Close the top of a crawler's electronics housing. The inside is filled with dry nitrogen at 1.1 bar over the air; outside there may be 10 m of water, and the fill may have leaked away.

The housing is 116 mm wide. Its flat upper rim carries an O-ring in a groove that follows the room's edge: side walls 6 mm, end walls 12 mm, with the room stepping in around the screws. Eight M4 screws come up from below and reach 6.5 mm past the rim. They stand 52.5 mm either side of the centre line, at 6, 104, 204 and 268 mm from the front end block.

The two end blocks are 308 mm apart and rise 31 mm above the rim. They must seat on the housing, never on the lid. Leave at least 20 mm of height for wiring. 200 a year.

Gas pressure sets the skin. Over the 104 mm wide room, 0.11 MPa on a 3 mm skin gives 0.11 × 104² / (2 × 3²) = 66 MPa at its edges, and 10 m of water from outside gives slightly less. 6061-T6 carries this, so the lid is hollowed from solid bar and anodised.

It is 31 mm high, level with the end blocks, with 28 mm of free height inside. The length is 307 mm, 0.5 mm short of each block, so the blocks cannot bear on it.

The cavity repeats the housing's room, including the steps around the screws, so the O-ring meets a flat rim all the way. The pressure lifts with about 3,350 N, or 420 N per screw. The screws stand outside the O-ring, so their holes open no leak. The threads are blind, 8.5 mm deep, which keeps the top face whole. The long upper edges have 2 mm chamfers.

CAD program (build123d, mm):

```python
"""Housing lid. z = 0 is the housing's rim; y runs rearward, and y = 0 lies 112 mm behind the front end block."""

import math
from build123d import *

UP = (0, 0, 1)
DOWN = (0, 0, -1)
SIDES = (1, -1)
METRIC = {2: (0.4, 1.6, 2.4), 2.5: (0.45, 2.05, 2.9), 3: (0.5, 2.5, 3.4), 4: (0.7, 3.3, 4.5), 5: (0.8, 4.2, 5.5), 8: (1.25, 6.8, 9),
          10: (1, 9, 11), 12: (1.5, 10.5, 13), 16: (1, 15, 17), 24: (1.5, 22.5, 25)}
DRILL_POINT = 140
BOX_X = 58
BOX_FRONT = -112
BOX_BACK = 196
BOX_SEAM = 65
BOX_TOP = 96
BOX_WALL = 6
BOX_END_WALL = 12
BOX_SKIN = 3
BOX_EDGE = 2
BOX_SCREWS = [(s * 52.5, y) for s in SIDES for y in (-106, -8, 92, 156)]
BOX_BOSS_R, BOX_LID_RELIEF = 7.5, 0.5  # the end blocks seat on the housing alone


def spot(at, way=UP, across=None):
    """A place whose z points the given way."""
    return Location(Plane(at, x_dir=across, z_dir=way))


def outline(*corners):
    """A face within straight edges; a third number at a corner chamfers it, a negative one rounds it."""
    edges, ends = [], []
    for k, corner in enumerate(corners):
        here, cut = Vector(corner[:2]), corner[2] if len(corner) > 2 else 0
        a, b = ((Vector(corners[i % len(corners)][:2]) - here).normalized() for i in (k - 1, k + 1))
        half = math.radians(a.get_angle(b)) / 2
        leg = cut if cut >= 0 else -cut / math.tan(half)
        ends.append((here + a * leg, here + b * leg))
        if cut > 0:
            edges.append(Edge.make_line(*ends[-1]))
        elif cut < 0:
            edges.append(Edge.make_three_point_arc(ends[-1][0], here + (a + b).normalized() * (cut - cut / math.sin(half)), ends[-1][1]))
    edges += [Edge.make_line(p[1], q[0]) for p, q in zip(ends, ends[1:] + ends[:1]) if (p[1] - q[0]).length > 1e-6]
    face = Face(Wire.combine(edges)[0])
    return face if face.normal_at().Z > 0 else -face


def section(*corners):
    """The half section of a turned piece about z, from (diameter, z) corners."""
    return Plane.XZ * outline(*[(d / 2, *rest) for d, *rest in corners])


def oblong(width, height, r, at=(0, 0)):
    return outline(*[(at[0] + s * width / 2, at[1] + k * height / 2, -r) for s, k in ((1, 1), (-1, 1), (-1, -1), (1, -1))])


class Bore(BasePartObject):
    """A round hole of (diameter, depth) corners, cut down from the current locations."""

    def __init__(self, *corners):
        face = section((0, 0), *[(d, -depth) for d, depth in corners], *[(0, -corners[-1][1])] * (corners[-1][0] > 0))
        super().__init__(Solid.revolve(face, 360, Axis.Z), mode=Mode.SUBTRACT)


def point(d, depth):
    return (d, depth), (0, depth + d / 2 / math.tan(math.radians(DRILL_POINT / 2)))


def Tapped(m, depth, through=False, thread=None):
    pitch, core, _ = thread or METRIC[m]
    Bore((m, 0), (m, depth), *(() if through else ((core, depth), *point(core, depth + 3 * pitch))))


def box_room(by=0):
    """The upper housing's room, which steps in round the bosses of its screws."""
    x, boss, r = BOX_X - BOX_WALL + by, BOX_SCREWS[0][0] - BOX_BOSS_R + by, 8.5
    side = [(x, BOX_FRONT + BOX_END_WALL - by, -r - by)]
    for _, y in BOX_SCREWS[1:4]:
        half, ramp = BOX_BOSS_R - by * math.tan(math.pi / 8), x - boss
        side += [(x, y - half - ramp, -r - by), (boss, y - half, by - r), (boss, y + half, by - r), (x, y + half + ramp, -r - by)]
    side += [(x, BOX_BACK - BOX_END_WALL + by, -r - by)]
    return outline(*side, *[(-a, b, c) for a, b, c in reversed(side)])


def box_plan(short=0):
    return oblong(2 * BOX_X, BOX_BACK - BOX_FRONT - 2 * short, 0, (0, (BOX_BACK + BOX_FRONT) / 2))


high = BOX_TOP - BOX_SEAM
with BuildPart() as lid:
    extrude(box_plan(BOX_LID_RELIEF), high)
    chamfer(lid.edges().filter_by(Axis.Y).group_by(Axis.Z)[-1], BOX_EDGE)
    chamfer(lid.edges().filter_by(Axis.Y).group_by(Axis.Z)[0], 1)
    extrude(box_room(), high - BOX_SKIN, mode=Mode.SUBTRACT)
    with Locations(*[spot((x, y, 0), DOWN) for x, y in BOX_SCREWS]):
        Tapped(4, 8.5)

result = lid.part
```
